We need the pinion that turns a truck's drive wheel about its steering axis. It meshes with a ring gear of module 3, 20° pressure angle, 105 teeth and 25 mm width, at 189 mm between centres, and must gear down 5:1.

It sits on a reducer's 20 mm shaft with a 6 x 6 mm key, 22 mm long with round ends, which stands 2.5 mm out of the shaft. The shaft's seat is 27.5 mm long below a 26 mm shoulder. An M6 screw with a 30 mm washer at the shaft's end must clamp the pinion against that shoulder. The ring gear's teeth lie from 1.5 to 26.5 mm below the shoulder.

Torque is 50 N m in steady work and 100 N m at peak, in both directions, with many reversals. The gear runs open in a machine room. Yearly need: 200.

Ratio and centre distance agree on 21 teeth: 3 × (105 + 21)/2 = 189 mm. That is enough teeth to avoid undercut.

I make it 28 mm long. It then stands 0.5 mm beyond the shaft's end, so the washer clamps the pinion and not the shaft, and it overlaps the ring gear by 1.5 mm at each side.

At peak the tooth force is 100/0.0315 = 3.2 kN. Over the 25 mm in mesh that gives about 130 MPa at the root, with a form factor of 0.33. The key is the harder case: 10 kN on 16 x 2.5 mm is 250 MPa. Both call for 42CrMo4 rather than mild steel. Above the keyway 15 mm of steel is left under the teeth.

Bore and blank are turned in one holding, so that the teeth run true; then they are hobbed, 0.2 mm thin for backlash, and the keyway is broached.

The part in CadQuery (millimetres):

```python
"""Steering pinion."""

from math import atan2, cos, pi, radians, sin, sqrt, tan
import cadquery as cq

MODULE = 3
PINION_TEETH = 21
BACKLASH = 0.2
PINION_H = 28
STEER_SHAFT_D = 20
KEY_W = 6
KEY_DEPTH = 2.8


def spur(teeth):
    """The outline of an involute gear, 20 degrees, with a tooth on +x."""
    pitch = MODULE * teeth / 2
    base, tip, root = pitch * cos(radians(20)), pitch + MODULE, pitch - 1.25 * MODULE
    low = max(base + 0.05, pitch - 0.9 * MODULE)

    def half(r):
        roll = sqrt(r * r / base / base - 1)
        return (pi * MODULE / 2 - BACKLASH) / 2 / pitch + tan(radians(20)) - radians(20) - roll + atan2(roll, 1)

    def at(r, turn):
        return (r * cos(turn), r * sin(turn))

    step, mid = 2 * pi / teeth, (low + tip) / 2
    outline = cq.Workplane("XY").moveTo(*at(low, -half(low)))
    for i in range(teeth):
        turn = i * step
        outline = (
            outline
            .threePointArc(at(mid, turn - half(mid)), at(tip, turn - half(tip)))
            .lineTo(*at(tip, turn + half(tip)))
            .threePointArc(at(mid, turn + half(mid)), at(low, turn + half(low)))
            .lineTo(*at(root, turn + half(low) + 0.3 / root))
            .lineTo(*at(root, turn + step - half(low) - 0.3 / root))
            .lineTo(*at(low, turn + step - half(low)))
        )
    return outline.close()


bore = cq.Workplane("XY").circle(STEER_SHAFT_D / 2).extrude(PINION_H)
keyway = cq.Workplane("XY").box(
    STEER_SHAFT_D / 2 + KEY_DEPTH, KEY_W, PINION_H, centered=(False, True, False)
)

pinion = spur(PINION_TEETH).extrude(PINION_H).cut(bore.union(keyway))

result = pinion
```
